- Closes the middle of a small flying toy, holds its circuit board and four motors down, and covers the motor leads.
- Datum: the frame's flat deck and the central axis.
- Pod below: four slightly bowed sides, inner faces 17.1 mm from the axis. Board top 1.4 mm below the deck, warm in use, pushed up with 4 N by a pad; a charging plug also pushes it up near one side. Sockets for the leads stand 1.55 mm high on it: four 4.2 mm wide on the diagonals, from radius 14.4 to 18.9 mm, and four 5.4 mm wide midway between them, reaching at most 15.3 mm from the axis.
- Motors: 7 mm cans at radius 33.2 mm on the diagonals, tops 5.5 mm above the deck. Each sheds 0.69 W into the rotor's downwash and lifts with 0.15 N.
- Open arms of the frame carry the leads along the diagonals, 9.4 mm wide outside at radius 13 mm and 5.6 mm at the motors.
- Screws: four thread-forming 1.4 mm, from below, at radius 24 mm on the diagonals, reaching 3.2 mm above the deck.
- Lamp dome: 12.8 mm across, flange 15.2 mm, enters from below and seats 4.3 mm above the deck.
- Rotor hubs, 3.6 mm across, turn from 6.9 mm above the deck; blades sweep from 8.6 mm above the deck.
- 200,000 a year; metallic red look.

One ABS moulding does all the holding down: a round canopy with four arms that end in motor caps. Everything opens along the axis, so the mould has two plates and no slides.

The canopy is 0.9 mm thick to save mass; arms and caps are 1 mm so that they fill. Each cap sits 0.2 mm over its can and stops 1.6 mm short of the motor's axis. That holds the motor in but leaves its outer side in the downwash. Four vents of 4.4 x 7 mm let the board's heat out.

Four pegs drop into the pod, locate the cover against its sides and end on the board. Four thin posts help them, so the board is backed near the charging plug. The pattern repeats every 90°, so the cover fits any way round. Screws bite in 3 mm bosses with 1.1 mm pilots. A raised bezel surrounds the 13 mm hole for the lamp dome.

The part in build123d (millimetres):

```python
"""Body cover."""

import functools
import math
from build123d import *

WALL = 0.9
DRAFT = 1
SLOPE = math.tan(math.radians(DRAFT))
DECK = 18  # top of the frame's flat middle, where the cover sits
AXES = (0, 90, 180, 270)
DIAGONALS = (45, 135, 225, 315)
SHUT_OFF = 3  # lean of the faces on which a mould's halves meet
ARM_START, ARM_ROOT, ARM_TIP = 13, 9.4, 5.6  # radius where an arm begins, its width there and at the motor
POD_HALF, POD_DIAGONAL, POD_BULGE, POD_CORNER = 18, 20.8, 0.4, 3  # half widths across the curved sides and across the arms' roots
CUP_BORE = 7.5
PLAY = 0.2  # least play between the pegs and the pod's sides
COVER_WALL, CANOPY_WALL = 1, 0.9
CANOPY_RADIUS = 17.2
BRIM_TOP, COVER_TOP, CANOPY_TOP = 19.6, 21.6, 24.2  # heights of the brim, the arms and the canopy
CAP_HOLE, CAP_PLAY = 4.6, 0.2  # play round the can and over it
CAP_END = 1.6  # each cap ends so far short of its motor's axis, and leaves the can in the downwash
DOT_RADIUS, DOT_PITCH, DOT_DIAMETER = 24, 3.3, 1.8  # three in each arm; the middle one is a screw's pilot
CANOPY_VENT_RADIUS, CANOPY_VENT = 11.6, (4.4, 7)
PEG_INNER, PEG_ACROSS, PEG_WIDTH = 14.9, -6.5, 1.1  # four pegs set the cover in the pod and hold the board down
POST_AT = (15.7, 11.1)  # four posts; one backs the board against the charging plug, whichever way round the cover sits
DOME_RADIUS = 6.4
DOME_SEAT = 22.3
DOME_PLAY = 0.1
BEZEL_WIDTH = 1.3
SCREW = 1.4
PILOT = 1.1
BOSS = 3
ROTOR_PITCH = 47
ROTOR_RADIUS = ROTOR_PITCH / math.sqrt(2)
MOTOR_DIAMETER, MOTOR_LENGTH, MOTOR_Z = 7, 16, 7.5
MOTOR_TOP = MOTOR_Z + MOTOR_LENGTH
CAP_TOP = MOTOR_TOP + CAP_PLAY + COVER_WALL
BOARD_Z = 15.8
BOARD_THICKNESS = 0.8
BOARD_TOP = BOARD_Z + BOARD_THICKNESS


def polar(radius, angle, across=0):
    """The point at that radius and angle, moved anticlockwise by across."""
    c, s = math.cos(math.radians(angle)), math.sin(math.radians(angle))
    return (radius * c - across * s, radius * s + across * c)


def turned(angles):
    return Locations(*[Rot(Z=angle) for angle in angles])


def drafted(outline, start, end, draft=DRAFT):
    """The outline at height start, drawn up or down to end and narrowing on the way."""
    with BuildPart() as part:
        extrude(outline, amount=abs(end - start), dir=(0, 0, 1), taper=draft)
        if end < start:
            mirror(about=Plane.XY, mode=Mode.REPLACE)
    return Pos(Z=start) * part.part


def spun(*profile):
    """A round solid about Z from (radius, height) corners."""
    with BuildPart() as part:
        with BuildSketch(Plane.XZ):
            Polygon(*profile, align=None)
        revolve(axis=Axis.Z)
    return part.part


def oblong(length, width, corner=0, at=(0, 0)):
    with BuildSketch() as outline, Locations(at):
        if corner:
            RectangleRounded(length, width, corner)
        else:
            Rectangle(length, width)
    return outline.sketch


def octagon(inset=0):
    """Outline of the pod, the cover and the board."""
    side = POD_HALF - POD_BULGE - inset * 0.9
    corner = (POD_DIAGONAL - inset) * math.sqrt(2) - side
    with BuildSketch() as outline:
        with BuildLine():
            for angle in AXES:
                ThreePointArc(polar(side, angle, -corner), polar(POD_HALF - inset, angle), polar(side, angle, corner))
                Line(polar(side, angle, corner), polar(side, angle + 90, -corner))
        make_face()
        fillet(outline.vertices(), POD_CORNER - inset)
    return outline.sketch


def arm_outline(inset=0):
    """One arm along X, from inside the pod to the motor's axis."""
    root, tip = ARM_ROOT / 2 - inset, ARM_TIP / 2 - inset
    with BuildSketch() as outline:
        Polygon((ARM_START, -root), (ROTOR_RADIUS, -tip), (ROTOR_RADIUS, tip), (ARM_START, root), align=None)
    return outline.sketch


def pilot_hole(mouth, end):
    """The hole for a screw that comes from below, with its lead-in."""
    return spun((0, mouth), (SCREW / 2, mouth), (PILOT / 2 + 0.02, mouth + 0.3), (PILOT / 2 - 0.02, end), (0, end))


CUP_OUTSIDE = CUP_BORE / 2 + WALL + (DECK - MOTOR_Z) * SLOPE  # radius at the deck


def cover_body(inset=0):
    """The cover, solid, or with inset the room under it."""
    foot, top, cap_top = DECK - bool(inset), COVER_TOP - inset, CAP_TOP - inset
    skin = CANOPY_WALL if inset else 0
    with BuildPart() as middle:
        add(drafted(octagon(inset), foot, BRIM_TOP - skin, 3))
        if not inset:
            fillet(middle.edges().group_by(Axis.Z)[-1], 0.5)
        with BuildSketch(Plane.XZ):
            with BuildLine():
                edge = (CANOPY_RADIUS - skin * 1.3, DECK + 0.3)
                crown = TangentArc((0, CANOPY_TOP - skin), (CANOPY_RADIUS - 4.4, COVER_TOP + 0.4 - skin), tangent=(1, 0))
                TangentArc(crown @ 1, edge, tangent=crown % 1)
                Polyline(edge, (0, edge[1]), crown @ 0)
            make_face()
            if inset:
                Polygon((0, DOME_SEAT), (CANOPY_RADIUS, DOME_SEAT), (CANOPY_RADIUS, CAP_TOP), (0, CAP_TOP), align=None, mode=Mode.SUBTRACT)
            else:
                Polygon((0, DOME_SEAT), (DOME_RADIUS + BEZEL_WIDTH + 0.2, DOME_SEAT), (DOME_RADIUS + BEZEL_WIDTH, CAP_TOP), (0, CAP_TOP), align=None)
        revolve(axis=Axis.Z)
    with BuildPart() as arm:
        add(drafted(arm_outline(inset), foot, top, 3))
        fillet(arm.edges().group_by(Axis.Z)[-1].sort_by(SortBy.LENGTH)[-2:], 1.2 - inset)
    neck = MOTOR_DIAMETER / 2 + CAP_PLAY + COVER_WALL - inset
    with BuildPart() as cap:
        add(spun((0, foot), (CUP_OUTSIDE - inset, foot), (neck, cap_top), (0, cap_top)))
        if not inset:
            fillet(cap.edges().group_by(Axis.Z)[-1], 0.9)
    with BuildPart() as part:
        add(middle.part)
        with turned(DIAGONALS):
            add([arm.part, Pos(ROTOR_RADIUS) * cap.part])
    return part.part


def cap_ends():
    """What is left open beyond each cap."""
    end = drafted(oblong(2 * CUP_OUTSIDE, 3 * CUP_OUTSIDE, at=(ROTOR_RADIUS - CAP_END + CUP_OUTSIDE, 0)), MOTOR_TOP + 2, DECK, SHUT_OFF)
    return [Rot(Z=angle) * end for angle in DIAGONALS]


@functools.cache
def cover_openings():
    """The dome's hole, the canopy's vents, the open side of each cap and the three dots of each arm."""
    roof, hole = COVER_TOP - COVER_WALL, DOME_RADIUS + DOME_PLAY
    with BuildPart() as part:
        add(spun((0, DOME_SEAT), (hole, DOME_SEAT), (hole + 0.05, CAP_TOP + 1), (0, CAP_TOP + 1)))
        with turned(AXES):
            add(drafted(oblong(*CANOPY_VENT, 1.2, (CANOPY_VENT_RADIUS, 0)), CANOPY_TOP, BRIM_TOP))
        with PolarLocations(ROTOR_RADIUS, 4, 45):
            add(spun((0, MOTOR_TOP - 1), (CAP_HOLE / 2, MOTOR_TOP - 1), (CAP_HOLE / 2 + 0.05, MOTOR_TOP + 2), (0, MOTOR_TOP + 2)))
        add(cap_ends())
        for radius, floor in ((DOT_RADIUS - DOT_PITCH, roof), (DOT_RADIUS, COVER_TOP - 0.3), (DOT_RADIUS + DOT_PITCH, roof)):
            with PolarLocations(radius, 4, 45):
                add(spun((0, floor), (DOT_DIAMETER / 2, floor), (DOT_DIAMETER / 2 + 0.05, COVER_TOP + 1), (0, COVER_TOP + 1)))
    return part.part


@functools.cache
def cover_room():
    """The room under the cover, less the four bosses, with their pilot holes."""
    with BuildPart() as part:
        add(cover_body(COVER_WALL))
        add(cap_ends(), mode=Mode.SUBTRACT)
        with PolarLocations(DOT_RADIUS, 4, 45):
            add(spun((0, DECK), (BOSS / 2, DECK), (BOSS / 2 + 0.05, COVER_TOP), (0, COVER_TOP)), mode=Mode.SUBTRACT)
            add(pilot_hole(DECK, COVER_TOP))
    return part.part


@functools.cache
def cover_pegs():
    """Four ribs that enter the pod, each with a lead-in, and four posts. All end on the board."""
    face, top = POD_HALF - WALL - POD_BULGE / 2 - PLAY, BRIM_TOP - COVER_WALL / 3
    with BuildPart() as peg:
        with BuildSketch(Plane.XZ):
            Polygon((PEG_INNER, BOARD_TOP), (face - 0.4, BOARD_TOP), (face - 0.03, BOARD_TOP + 0.5), (face, DECK), (face + 0.6, DECK), (face + 0.6, top), (PEG_INNER - 0.1, top + 1), align=None)
        extrude(amount=PEG_WIDTH, both=True)
        add(drafted(oblong(4 * POD_HALF, PEG_WIDTH), top, BOARD_TOP), mode=Mode.INTERSECT)
    roof = COVER_TOP - COVER_WALL + 0.1
    post = spun((0, BOARD_TOP), (PEG_WIDTH / 2, BOARD_TOP), (PEG_WIDTH / 2 + 0.07, roof), (0, roof))
    return [Rot(Z=angle) * part for angle in AXES for part in (Pos(Y=PEG_ACROSS) * peg.part, Pos(*POST_AT) * post)]


@functools.cache
def make_body_cover():
    with BuildPart() as cover:
        add(cover_body())
        add(cover_room(), mode=Mode.SUBTRACT)
        add(cover_openings(), mode=Mode.SUBTRACT)
        add(cover_pegs())
    return cover.part


result = make_body_cover()
```
